- Turns the input of the gear that tilts a robot's wrist.
- Datum: the gear's flat rear face; distances run away from it.
- Input shaft: 8 mm seat from a shoulder at 0.5 mm to the end at 5 mm, with a 2 mm key and an M3 thread in the end.
- A plastic cover's inner face lies at 9 mm.
- Belt: HTD 3M, 6 mm wide, from 0.75 to 6.75 mm. It comes from a 20-tooth motor pulley, whose flange guides the edge next to the gear. The reduction is 1.5:1.
- End washer: 11 mm across, 1 mm thick. Screw head: 1.65 mm high.
- Peak torque at this shaft 0.5 N m, 4,400 rpm.
- Dry, closed space; 1,500 a year.

Only 9 mm lie between gear and cover, and the belt takes 6 of them. So the pulley has no hub: it is a 7.5 mm disc that starts at the shaft's shoulder, 0.5 mm off the gear, and ends 1 mm short of the cover.

The ratio gives 30 teeth, 27.9 mm over the tips. The single 1 mm flange lies on the cover's side, since the motor's pulley guides the other edge.

Washer and screw head sink into a 12 mm recess, 2.5 mm deep, and the head stands out only 0.15 mm. That leaves a 5 mm bore on a 4.5 mm seat, so the washer presses on the pulley and not on the shaft. The short bore is enough: 0.5 N m at 4 mm radius is about 130 N on the key.

It is turned from 6061-T6, toothed and broached.

The part in build123d (millimetres):

```python
"""A5 gear pulley. z = 0 is the flange's outer face, 8 mm from the gear's rear face, and z runs toward the gear."""

import math
from collections import namedtuple
from build123d import *

def lift(z):
    return Pos(0, 0, z)


def ring(at, bolts):
    """The places of a bolt circle."""
    return [at * Rot(0, 0, 360 * (i + 0.5) / bolts.count) * Pos(bolts.circle / 2, 0, 0) for i in range(bolts.count)]


NOTCH = 4  # width of a mastering notch: a key that drops into both notches of a pair sets the axis
Bolts = namedtuple("Bolts", "circle count m")
Flat = namedtuple("Flat", "at length width shoulder inside", defaults=[False] * 2)  # a milled face; one inside a casting has round corners
Seat = namedtuple("Seat", "at d rise fit through back in_line broken tips", defaults=[False] * 5 + [0])
Track = namedtuple("Track", "places radius width rise angle")  # curved slots with round ends, from their floor up: about each place's axis, to angle either side of its x
Drilled = namedtuple("Drilled", "places d depth kind", defaults=["drill"])  # kind: drill, flat (counterbore), cone (90 degrees) or ream
Tapped = namedtuple("Tapped", "places m depth jig fine sink", defaults=[False, False, 0])  # jig: drilled through a bush, off the mill; sink: its countersink
Notched = namedtuple("Notched", "places length depth width", defaults=[NOTCH])  # slots with round ends, each running along x from its place
Turned = namedtuple("Turned", "start outside inside cuts barb ramp", defaults=[(), None, 0])  # steps (diameter, up to z); barb: z of its catching edge; ramp: length of its sloped back
Pulley = namedtuple("Pulley", "teeth width start inside lead", defaults=[0])  # flange at z = 0, teeth up to width; the hub runs from start to the end of the bore's steps; lead: chamfer of the teeth's open end
ShaftEnd = namedtuple("ShaftEnd", "key key_length keyway hub m screw washer washer_grams")  # keyway: its depth in the hub
PITCH, FINE_PITCH = {3: 0.5, 4: 0.7, 5: 0.8, 6: 1}, 1
CLEAR = {3: 3.4, 4: 4.5, 5: 5.5, 8: 9}
LEAD_IN = 0.5
EDGE = 0.4
BARB, LARGE_BARB, BARB_LAND, BARB_LENGTH = 0.35, 0.6, 0.4, 1.5  # the large one from 40 across
SHAFT_END = {14: ShaftEnd(5, 10, 2.3, 24, 4, 10, (4.3, 18, 2), 3.8), 8: ShaftEnd(2, 6, 1, 14, 3, 8, (3.2, 11, 1), 0.7)}
BELT_PITCH = 3
PITCH_LINE = 0.38
RIM = 1.5
RIM_THICK = 1
GROOVE_D, GROOVE_DEPTH, TOOTH_ROUND = 1.9, 1.25, 0.25
PULLEYS = {  # on the motor, on the gear; their flanges lie on opposite sides of the belt
    "A1": (Pulley(40, 11, -6.5, [(14, 7.5), (19, 11)]), Pulley(50, 11, 0, [(40, 7.5), (29, 11)])),
    "A3": (Pulley(28, 11, -13, [(14, 7.5), (19, 11)]), Pulley(42, 11, 0, [(19, 3.5), (14, 15.5)])),
    "A4": (Pulley(28, 11, -3, [(8, 8.5), (12, 11)], 1), Pulley(36, 11, 0, [(26, 11)], 1)),
    "A5": (Pulley(20, 8.5, -3.5, [(8, 6), (12, 8.5)]), Pulley(30, 7.5, 0, [(12, 2.5), (8, 7.5)])),
}
A1_PULLEY_BOLTS = Bolts(35, 4, 3)


def block(at, length, width, z0, z1):
    return Solid.make_box(length, width, z1 - z0, Plane(at * Pos(-length / 2, -width / 2, z0)))


def spun(points):
    """A solid of revolution about z through points (r, z)."""
    with BuildPart() as part:
        with BuildSketch(Plane.XZ):
            with BuildLine():
                Polyline(*points, close=True)
            make_face()
        revolve(axis=Axis.Z)
    return part.part


def drill_point(d):
    return d / 2 / math.tan(math.radians(59))


def pitch(m, fine=False):
    return FINE_PITCH if fine else PITCH[m]


def tap_drill(cut):
    """Diameter and depth of the hole under a thread."""
    return round(cut.m - pitch(cut.m, cut.fine), 1), cut.depth + 3 * pitch(cut.m, cut.fine)


def cutters(cut):
    """What one machined feature takes away."""
    if isinstance(cut, Flat):
        pocket = block(Location(), cut.length, cut.width, 0, 45)
        return [(pocket.fillet(10, pocket.edges().filter_by(Axis.Z)) if cut.inside else pocket).moved(cut.at)]
    if isinstance(cut, Seat):
        r, lead = cut.d / 2, LEAD_IN * (cut.fit or cut.broken)
        mouth = [(r, cut.rise - lead), (r + lead + 0.2, cut.rise + 0.2), (0, cut.rise + 0.2)] if lead else [(r, cut.rise), (0, cut.rise)]
        return [spun([(0, 0), (r, 0), *mouth]).moved(cut.at)]
    if isinstance(cut, Track):
        with BuildPart() as track:
            with BuildSketch():
                SlotArc(Edge.make_circle(cut.radius, start_angle=0, end_angle=2 * cut.angle), cut.width, rotation=-cut.angle)
            extrude(amount=cut.rise)
        hole = track.part
    elif isinstance(cut, Notched):
        with BuildPart() as notch:
            with BuildSketch(Plane(Pos(cut.length / 2, 0, 0))):
                SlotCenterToCenter(cut.length, cut.width)
            extrude(amount=-cut.depth)
        hole = notch.part
    elif isinstance(cut, Tapped):
        (d, depth), mouth = tap_drill(cut), 2 * cut.jig
        rim = [(cut.sink / 2 + mouth, mouth), (cut.m / 2, (cut.m - cut.sink) / 2)] if cut.sink else [(cut.m / 2, mouth)]
        hole = spun([(0, mouth), *rim, (cut.m / 2, -cut.depth), (d / 2, -cut.depth), (d / 2, -depth), (0, -depth - drill_point(d))])
    elif cut.kind == "cone":
        hole = spun([(0, 0), (cut.d / 2, 0), (0, -cut.depth)])
    elif cut.kind == "ream":
        d = round(cut.d - 0.2, 1)
        hole = spun([(0, 0), (cut.d / 2, 0), (cut.d / 2, -cut.depth), (d / 2, -cut.depth), (d / 2, -cut.depth - 1), (0, -cut.depth - 1 - drill_point(d))])
    else:
        hole = spun([(0, 0), (cut.d / 2, 0), (cut.d / 2, -cut.depth), (0, -cut.depth - drill_point(cut.d) * (cut.kind == "drill"))])
    return [hole.moved(at) for at in cut.places]


def machined(blank, hollows, cuts):
    with BuildPart() as part:
        add(blank)
        for hollow in hollows:
            add(hollow, mode=Mode.SUBTRACT)
        for cut in cuts:
            add(cutters(cut), mode=Mode.SUBTRACT)
    return part.part


def stepped(start, steps, way):
    """Points (r, z) along stepped diameters with their edges chamfered; way is 1 outside and -1 in a bore."""
    points, z0 = [], start
    for i, (d, z1) in enumerate(steps):
        r = d / 2
        before = i == 0 or way * (d - steps[i - 1][0]) > 2 * EDGE
        after = i == len(steps) - 1 or way * (d - steps[i + 1][0]) > 2 * EDGE
        points += [(r - way * EDGE, z0), (r, z0 + EDGE)] if before else [(r, z0)]
        points += [(r, z1 - EDGE), (r - way * EDGE, z1)] if after else [(r, z1)]
        z0 = z1
    return points


def outside_of(sizes):
    """The outer profile of a turned piece, with its barb."""
    points, z = stepped(sizes.start, sizes.outside, 1), sizes.barb
    if z is None:
        return points
    r = next(d for d, end in sizes.outside if end > z) / 2
    crest = r + (LARGE_BARB if round(r) >= 20 else BARB)
    return sorted([*points, (r, z - sizes.ramp), (crest, z), (crest, z + BARB_LAND), (r, z + BARB_LENGTH)], key=lambda point: point[1])


def turned(sizes):
    bore = stepped(sizes.start, sizes.inside, -1) or [(0, sizes.start), (0, sizes.outside[-1][1])]
    return machined(spun(outside_of(sizes) + bore[::-1]), [], sizes.cuts)


def tip_radius(sizes):
    return round(sizes.teeth * BELT_PITCH / math.pi / 2 - PITCH_LINE, 2)


def bore_of(sizes):
    return min(d for d, _ in sizes.inside)


def groove_centres(sizes):
    """The centre of the groove that lies on the x axis, and that of the round on the tooth beside it."""
    a, b, apart = tip_radius(sizes) - GROOVE_DEPTH + GROOVE_D / 2, tip_radius(sizes) - TOOTH_ROUND, GROOVE_D / 2 + TOOTH_ROUND
    return Vector(a, 0), Vector(b, 0).rotate(Axis.Z, math.degrees(math.acos((a * a + b * b - apart * apart) / (2 * a * b))))


def pulley_blank(sizes):
    end, rim = sizes.inside[-1][1], [(2 * (tip_radius(sizes) + RIM), sizes.width)]
    if bore_of(sizes) not in SHAFT_END:
        holes = [Drilled(ring(lift(end), A1_PULLEY_BOLTS), CLEAR[A1_PULLEY_BOLTS.m], 4)] if sizes == PULLEYS["A1"][1] else []
        return Turned(0, rim, sizes.inside, holes)
    hub = SHAFT_END[bore_of(sizes)].hub
    return Turned(sizes.start, [(hub, 0)] * (sizes.start < 0) + rim + [(hub, end)] * (end > sizes.width), sizes.inside)


sizes = PULLEYS["A5"][1]

r, bore, step = tip_radius(sizes), bore_of(sizes), 360 / sizes.teeth
groove, corner = groove_centres(sizes)
flank, tip = groove + (corner - groove).normalized() * GROOVE_D / 2, corner.normalized() * r
with BuildLine() as tooth:
    RadiusArc((tip.X, -tip.Y), (flank.X, -flank.Y), -TOOTH_ROUND)
    ThreePointArc((flank.X, -flank.Y), (r - GROOVE_DEPTH, 0), flank)
    RadiusArc(flank, tip, -TOOTH_ROUND)
    RadiusArc(tip, Vector(tip.X, -tip.Y).rotate(Axis.Z, step), -r)
teeth = Face(Wire([edge.rotate(Axis.Z, k * step) for k in range(sizes.teeth) for edge in tooth.edges()]))
with BuildPart() as part:
    add(turned(pulley_blank(sizes)))
    with BuildSketch(Plane.XY.offset(RIM_THICK)):
        Circle(r + 2 * RIM)
        add(teeth, mode=Mode.SUBTRACT)
    extrude(amount=sizes.width, mode=Mode.SUBTRACT)
    if sizes.lead:
        add(spun([(r - sizes.lead, sizes.width), (r + RIM, sizes.width - sizes.lead - RIM), (r + RIM, sizes.width)]), mode=Mode.SUBTRACT)
    if bore in SHAFT_END:
        with BuildSketch(Plane.XY.offset(sizes.start)):
            Rectangle(bore / 2 + SHAFT_END[bore].keyway, SHAFT_END[bore].key, align=(Align.MIN, Align.CENTER))
        extrude(amount=sizes.inside[-1][1] - sizes.start, mode=Mode.SUBTRACT)

result = part.part
```
